An oscillating knife's shaft slides up and down in a barrel, and the barrel has to steer it. Please design the piece that joins them in rotation.

The steel shaft is 8 mm in diameter with two ground flats 3.5 mm apart, and runs on the barrel's axis. It strokes 1.6 mm at 18,000 a minute. The aluminium barrel is 40 mm outside and has a 14 mm hole right across, through the axis. The piece sits in that hole and must stay below the barrel's surface at both ends. Steering torque is 0.9 N m, 2.7 at peak, and the blade may have about half a degree of play each way. It wears, so it must come out for replacement. Grease is allowed. 120 a year.

A fork does it: a 14 mm round bar, 30 long, slit for 20 of its length, with the shaft's flats between the prongs. At 30 it ends 5 below the barrel's surface on each side.

The slot is 3.56 wide, 0.06 more than the flats. Over flats about 7.2 wide that gives 0.06 / 7.2, or half a degree each way. It reaches 5 past the axis, so the 8 mm shaft clears its root by 1.

Pressing the prongs into the hole would close the slot. Only the solid end is pressed, at 14.05 mm; the prongs are 13.98 and slide in. The hole runs right through, so a drift from the other side pushes a worn fork out. The drift needs a slit too, 4 wide and 10 deep, to straddle the shaft: a plain one would strike it after 11, and the pressed end is free only after 13.

Phosphor bronze runs on the steel shaft with grease at up to 1.5 m/s, and wears before the shaft does. It is turned from bar, then slit on the mill.

The part in OpenSCAD (millimetres):

```openscad
// Guide key. It stands on its solid end, at z = 0; the barrel's axis crosses it at z = 15, along x.

$fn = 96;

eps = 0.01;

LEAD_IN = 0.5;
FLATS_W = 3.5;
GUIDE_KEY_D = 14;
GUIDE_KEY_L = 30;
GUIDE_SLOT = FLATS_W + 0.06;
GUIDE_SLOT_L = 20;
// only its solid end is pressed, so that the slot keeps its width
GUIDE_HEAD_R = GUIDE_KEY_D / 2 + 0.025;
GUIDE_PRONG_R = GUIDE_KEY_D / 2 - 0.01;
GUIDE_ROOT = GUIDE_KEY_L - GUIDE_SLOT_L;
GUIDE_KEY = [
    [0, 0],
    [GUIDE_HEAD_R - LEAD_IN, 0],
    [GUIDE_HEAD_R, LEAD_IN],
    [GUIDE_HEAD_R, GUIDE_ROOT - 2],
    [GUIDE_PRONG_R, GUIDE_ROOT - 1],
    [GUIDE_PRONG_R, GUIDE_KEY_L - LEAD_IN],
    [GUIDE_PRONG_R - LEAD_IN, GUIDE_KEY_L],
    [0, GUIDE_KEY_L]
];

difference() {
    rotate_extrude()
        polygon(GUIDE_KEY);

    translate([-(GUIDE_KEY_D + 2) / 2, -GUIDE_SLOT / 2, GUIDE_ROOT])
        cube([GUIDE_KEY_D + 2, GUIDE_SLOT, GUIDE_SLOT_L + eps]);
}
```
